A window operator's long arm pushes the sash through a plastic slider that runs in a track. This piece joins the arm to the slider. Measure from the arm's face on the sash side.
- Arm: hardened steel strip, 3 mm thick, with a 4 mm hole.
- Slider: bored for a 6.35 mm pin; it is pushed on by hand at the window and snaps in place with a lip that lies 2.5 to 4.5 mm from the arm and closes to 5.2 mm.
- Depth in the slider: 8 mm.
- Side load: up to 250 N, acting about 3.5 mm from the arm, in both directions.
- It must not loosen in 8,000 window cycles, in rain and coastal air.
- 200,000 a year.

The pin is set for life in a hardened arm, so I rivet it: a 4 mm shank goes through the strip and is headed over on the far side to 5.5 mm, 0.9 mm high. That calls for soft wire, C10C, cold headed and zinc plated.

The body is 6.35 mm across and 7 mm long, within the slider's 8 mm. Its shoulder seats on the arm round the shank. The groove for the slider's lip is 5.2 mm across and 2 mm wide, and is rolled in. The free end tapers 0.8 mm a side over 1.5 mm, under 30°, so that the lip spreads easily when the slider is pushed on.

The shank is the weakest section. 250 N at 3.5 mm is 875 N mm, and over 6.3 mm³ that gives 139 MPa, even with no help from the shoulder.

The part in FreeCAD (millimetres):

```python
"""Stud."""

import FreeCAD as App
import Part
from FreeCAD import Vector

ARM_T = 3.0
STUD_TAIL = (5.5, 0.9)
STUD_D, STUD_L, STUD_SHANK = 6.35, 7.0, 4.0  # 1/4 in pin for the track's slider
SNAP_D, SNAP_Z = 5.2, (-4.5, -2.5)  # the groove into which the slider snaps


def turned(corners):
    """A solid of revolution about z through corners (r, z)."""
    points = [Vector(r, 0, z) for r, z in corners]
    face = Part.Face(Part.makePolygon(points + points[:1]))
    return face.revolve(Vector(0, 0, 0), Vector(0, 0, 1), 360)


def peened(shank, tail):
    """A shank through an arm, and the head set on it."""
    d, h = tail
    return [(shank / 2, 0), (shank / 2, ARM_T), (d / 2, ARM_T), (d / 2, ARM_T + h), (0, ARM_T + h)]


STUD = [(0, -STUD_L), (STUD_D / 2 - 0.8, -STUD_L), (STUD_D / 2, 1.5 - STUD_L), (STUD_D / 2, 0)]  # its end leads in at under 30 degrees


def snap_groove():
    return turned([(SNAP_D / 2, SNAP_Z[0]), (STUD_D, SNAP_Z[0]), (STUD_D, SNAP_Z[1]), (SNAP_D / 2, SNAP_Z[1])])


def rims(shape, z):
    """The circular edges at height z."""
    return [e for e in shape.Edges if isinstance(e.Curve, Part.Circle) and abs(e.Curve.Center.z - z) < 1e-6]


stud = turned(STUD + peened(STUD_SHANK, STUD_TAIL))
stud = stud.makeFillet(0.5, rims(stud, -STUD_L))
stud = stud.makeFillet(0.8 * STUD_TAIL[1], rims(stud, ARM_T + STUD_TAIL[1]))
stud = stud.cut(snap_groove())

result = stud
Part.show(result)
```
